A spring-loaded cross pin keeps each folding arm of a quadcopter open. Measure from the pin's centre, along its length.

It slides sideways, 5.5 mm each way, in 5 mm wide slots through two cheeks that reach from 8 to 13 mm either side of centre. The arm's two prongs press on it between 4.2 and 7.4 mm from centre, on a 5 degree greased wedge. A hard landing puts about 55 N there.

At the centre, a shoulder screw enters square to the pin: 3 mm shoulder, M2 thread 4 mm long. A 4.5 mm spring round it pushes on the pin. The screw's thread must not stick out on the far side.

A knob goes on each end, with a 5 mm bore 1 mm deep and an M2 screw reaching 5 mm into the pin. Knobs must not rub the cheeks. Dry outdoor use; 800 a year.

The pin rubs on a wedge and is handled outdoors, so I turn it from stainless 303, which also threads well. One milling step adds the flat.

At 4.8 mm diameter it slides in the 5 mm slots with 0.2 mm of play. Length is 28.5 mm: each end stands 1.25 mm outside its cheek and enters the knob by 1 mm, leaving 0.25 mm between knob and cheek.

The central flat is 5 mm long, inside the 8.4 mm between the prongs. It gives the spring and the screw's shoulder a square seat. Cut 1.8 mm from the axis, it leaves 4.2 mm of metal, so the 4 mm thread stays inside. The ends are tapped M2, 6 mm deep.

The landing load is small: 28 N at each cheek is about 2 MPa in shear. Bending counts for more: 28 N acts 4.7 mm from mid-prong to mid-cheek, 132 N mm, which is about 14 MPa at the drilled centre. The steel yields at about 200 MPa.

CAD program (build123d, mm):

```python
"""Latch pin."""

import math
from build123d import *

PITCH = {2: 0.4, 2.5: 0.45, 3: 0.5}
DRILL_POINT = 118
CHEEK_GAP, CHEEK_T = 16, 5
CHEEK_OUT = CHEEK_GAP / 2 + CHEEK_T
LATCH_D = 5
LATCH_PLAY, LATCH_EDGE = 0.2, 0.3  # slots, wedge and shoulder screw are greased
LATCH_L = 2 * CHEEK_OUT + 2.5
LATCH_FLAT, LATCH_FLAT_W, LATCH_TAP, LATCH_DRILL = 1.8, 5, 6, 7.5
GUIDE_THREAD = 2


def point_depth(d):
    return d / 2 / math.tan(math.radians(DRILL_POINT / 2))


def tapped_profile(d, tap, drill):
    """Half section of a blind tapped hole, from its mouth downward."""
    core = d - PITCH[d]
    return [(0, 0), (d / 2, 0), (d / 2, -tap), (core / 2, -tap), (core / 2, -drill), (0, -drill - point_depth(core))]


def revolved(points):
    """A body of revolution about Z from its half section (radius, height)."""
    with BuildPart(mode=Mode.PRIVATE) as body:
        with BuildSketch(Plane.XZ) as section:
            Polygon(*points, align=None)
        revolve(section.sketch, Axis.Z)
    return body.part


blind = revolved(tapped_profile(2, LATCH_TAP, LATCH_DRILL))
with BuildPart() as pin:
    Cylinder((LATCH_D - LATCH_PLAY) / 2, LATCH_L)
    chamfer(pin.edges().filter_by(GeomType.CIRCLE), LATCH_EDGE)
    with Locations(Location((0, 0, LATCH_L / 2)), Location((0, 0, -LATCH_L / 2), (180, 0, 0))):
        add(blind, mode=Mode.SUBTRACT)
    with Locations((-LATCH_FLAT, 0, 0)):
        Box(LATCH_D, LATCH_D, LATCH_FLAT_W, align=(Align.MAX, Align.CENTER, Align.CENTER), mode=Mode.SUBTRACT)
    with Locations(Plane.YZ):
        Hole(GUIDE_THREAD / 2)

result = pin.part
```
